A drone's flaps, ailerons and elevators are hollow wedges of 0.8 mm plastic sheet, each made of two faces bonded together. Ribs inside keep the faces apart and carry the hinge.

- Inside of the wedge: a nose of 9.2 radius about the hinge axis, and two flat flanks, tangent to it, that meet 79.2 behind the axis. The bond between the two faces sets each of them 0.09 farther out from the middle plane.
- A nylon guide tube, 3.0 outside, runs along the hinge axis through the ribs and is glued to them. A steel hinge wire turns in it.
- The ribs are glued to both faces.
- Load on the hinge: 23 N a rib at top speed, safety factor included.
- Outdoors, with heat from the sun.
- Six ribs a surface and six surfaces an aircraft make 360 a year.

Sizes in mm.

This is a flat piece in a large number, glued to plastic on its edge, so I laser-cut it from 3 mm birch plywood with waterproof glue. The edge is wide enough for the glue, and a sheet yields many ribs. But each rib has one face in the open, at a surface's end or beside a hinge notch, and common plywood, left bare, swells and comes apart in the wet. Hence the waterproof glue, and the sheet is varnished on both faces before it is cut, which leaves the edges bare for the bond to the plastic. The rear end is the one edge that no glue covers, and at a surface's end the wet reaches it, so it is brushed with varnish after cutting, before the rib is glued in.

The outline follows the wedge with a nose radius of 9.1 mm, which leaves just under 0.1 mm for the bond at the nose. Along the flanks, which the faces' own bond sets farther out, it is 0.16 mm in front and 0.11 mm at the rib's rear end. I stop the rib 60 mm behind the axis, where it is still 4.5 mm high. Carried on to the wedge's end it would run out to a splinter, and there the two faces support each other anyway.

The hole is 3.16 mm, a sliding fit with room for glue round the guide tube. The hinge load bears on 3 x 3 mm of wood: 23 / 9 = 2.6 MPa, which plywood takes easily. Some 7.5 mm of wood stays between hole and nose.

CAD program (CadQuery, mm):

```python
"""Flap rib."""

import math
import cadquery as cq

SEAM = 0.09  # half the bond line between two shells
BOND = 0.12  # bond line round frames, ribs and blocks
SKIN = 0.8
RIB_T = 3  # birch plywood with waterproof glue, varnished on both faces before cutting and on the rear end after
NOSE_R = 10
HINGE_SLEEVE = (3, 2.2)
FLAP_CHORD = 80  # flaps and ailerons are alike


def wedge(chord, r, tip_r, end=None):
    """Half of a control surface's section, round the nose and along the flank: three points of the arc, then the flank's end."""
    apex = chord - SKIN
    lean = math.asin((r - tip_r) / apex)
    shoulder, tail = (r * math.sin(lean), r * math.cos(lean)), (apex + tip_r * math.sin(lean), tip_r * math.cos(lean))
    if end:
        tail = (end, shoulder[1] - (end - shoulder[0]) * math.tan(lean))
    return (-r, 0), (-r * math.sqrt(0.5), r * math.sqrt(0.5)), shoulder, tail


half = wedge(FLAP_CHORD, NOSE_R - SKIN - BOND + SEAM / 2, 0, 0.75 * FLAP_CHORD)
rib = (
    cq.Workplane("XY")
    .moveTo(*half[2])
    .threePointArc(half[0], (half[2][0], -half[2][1]))
    .lineTo(half[3][0], -half[3][1])
    .lineTo(*half[3])
    .close()
    .moveTo(0, 0)
    .circle(HINGE_SLEEVE[0] / 2 + 0.08)
    .extrude(RIB_T)
)

result = rib
```
